One build of a convertible toy carries a drill, driven from a spindle inside the gearbox. This part joins spindle and drill. Measure along the spindle from the outer face of its inner bearing.

- The spindle is a round 2 mm steel shaft that comes out of the bearing and ends at 7.4 mm. It can slide out by a further 0.2 mm.
- The gearbox wall lies between 10.6 and 11.8 mm, with a round 5.3 mm hole in which your part turns. It may not stand out beyond the wall.
- The drill has a hexagonal shank for a socket 2.6 mm across flats and 3 mm deep, entered from outside.
- Inside the gearbox there is room to a radius of 5.5 mm.
- Torque up to 4 N mm, about 100 rpm. In other builds it idles.
- A child presses it on the shaft and must not have to judge the depth.
- Dry, up to 50 °C. 100,000 a year.

This is a short sleeve with a different socket in each end. It is 11.2 mm long and starts 0.2 mm clear of the inner bearing, so it ends at 11.4 mm as long as the spindle stays in. When the drill is pulled, the spindle slides out and the sleeve ends at 11.6 mm, which leaves 0.2 mm to the wall's outer face for the scatter of shaft and mouldings. A sleeve of 11.6 mm would be flush with the spindle in, but would stand up to 0.2 mm beyond the wall with it out, which is not allowed.

The shaft's socket is blind and 7.2 mm deep. The shaft bottoms in it, which sets the position by itself. Three crush ribs hold the last 2.4 mm with 0.05 mm of interference on the diameter. The hexagonal socket is 3 mm deep, and 1.0 mm of solid plastic separates the two.

At its outer end the sleeve is 5.0 mm across, so it runs in the 5.3 mm hole with about 0.3 mm of play. That is close enough at 100 rpm.

I injection mould it in ABS. Both halves of the outside taper away from the middle, where a 9.5 mm flange carries the parting line. The core pins for the two sockets then pull straight out of either end, without slides.

CAD program (CadQuery, mm):

```python
"""Drill coupling. Its inner end lies on z = 0, 0.2 mm outside the bearing face from which the brief measures; +Z points outward."""

import math
import cadquery as cq

WALL = 1.2
DRAFT = 1
RELIEF = 0.1  # push fits, on the diameter: free between the crush ribs
RIB_W = 0.3  # a crush rib yields before its boss does; a peg on three of them goes home with 35 N
SHAFT_TIGHT = 0.05
SEAT = 3  # the plain, gripping end of a peg
LEAD_IN = 0.3
MODULE = 0.4
WHEEL_TEETH = 40
PINION_TEETH = 10
END_PLAY = 0.2
THIRD_GEAR_ANGLE, SHORT_SHAFT_ANGLE = 3, 45
CROWN_RIM = (5.7, 6.6)
PINION_OVERHANG = 1.3  # the teeth of the spindle's pinion reach so far inside the ring of teeth that drives them
LARGE_PINION_FACE = 4
PINION_NOSE_L = 2.8
PINION_FLOOR = 0.8
ROUND_D, ROUND_LENGTH = 2, 15
COUPLING_LENGTH, COUPLING_D, COUPLING_FLANGE, COUPLING_SOCKET = 11.2, 5, 9.5, 2.6  # with the spindle pulled out, it ends 0.2 inside the wall's outer face
CRADLE_T = 1.4
SLOPE = math.tan(math.radians(DRAFT))
ORIGIN = (0, 0)


def polar(r, degrees, centre=ORIGIN):
    return centre[0] + r * math.cos(math.radians(degrees)), centre[1] + r * math.sin(math.radians(degrees))


MESH = MODULE * (WHEEL_TEETH + PINION_TEETH) / 2
THIRD_AT = polar(MESH, THIRD_GEAR_ANGLE)
SHORT_AT = polar(MESH, SHORT_SHAFT_ANGLE, THIRD_AT)
SPINDLE_FROM = SHORT_AT[0] + CROWN_RIM[0] - PINION_OVERHANG
SPINDLE_SHAFT_FROM = SPINDLE_FROM - PINION_NOSE_L + PINION_FLOOR
CRADLE_FROM = SPINDLE_FROM + LARGE_PINION_FACE + END_PLAY
COUPLING_FROM = CRADLE_FROM + CRADLE_T + END_PLAY


def turned(profile):
    """A round solid through (diameter, z)."""
    corners = [(0, profile[0][1]), *((d / 2, z) for d, z in profile), (0, profile[-1][1])]
    return cq.Workplane("XZ").polyline(corners).close().revolve(360, (0, 0, 0), (0, 1, 0))


def crush_ribs(rows, count):
    """Narrow ribs round a hole, whose crests follow rows of (diameter, z); they take up the scatter of peg and hole."""
    (d, start), (_, end) = rows[0], rows[-1]
    length, growth = d / 2 - 0.2, 2 * SLOPE * (end - start)
    rib = (
        cq.Workplane("XY", origin=(0.2 + length / 2, 0, start))
        .rect(length, RIB_W)
        .workplane(offset=end - start)
        .rect(length + growth, RIB_W + growth)
        .loft(ruled=True)
        .cut(turned(rows))
    )
    return [rib.rotate((0, 0, 0), (0, 0, 1), 30 + 360 * k / count) for k in range(count)]


def ribbed_socket(d, tip, tight):
    """A push fit on three crush ribs, for a peg of d that reaches from z = 0 to tip."""
    start, free, crest = tip - SEAT, d + RELIEF, d - tight
    wide = free + 2 * SLOPE * start
    hole = turned([(wide + 2 * LEAD_IN * 0.7, 0), (wide, LEAD_IN), (free, start), (free, tip)])
    for rib in crush_ribs([(crest + 1.2, start), (crest, start + 0.6), (crest, tip + 1)], 3):
        hole = hole.cut(rib)
    return hole


grip = SPINDLE_SHAFT_FROM + ROUND_LENGTH - COUPLING_FROM
middle = COUPLING_LENGTH / 2
coupling = turned([
    (COUPLING_D - 0.4, 0),
    (COUPLING_D - 0.4 + 2 * SLOPE * middle, middle),
    (COUPLING_FLANGE + 2 * SLOPE * WALL, middle),
    (COUPLING_FLANGE, middle + WALL),
    (COUPLING_D + 2 * SLOPE * (middle - WALL), middle + WALL),
    (COUPLING_D, COUPLING_LENGTH),
])
coupling = coupling.cut(ribbed_socket(ROUND_D, grip, SHAFT_TIGHT))
socket = (
    cq.Workplane("XY", origin=(0, 0, COUPLING_LENGTH))
    .polygon(6, 2 * COUPLING_SOCKET / math.sqrt(3))
    .extrude(-SEAT)
)
coupling = coupling.cut(socket)  # takes the drill's shank

result = coupling
```
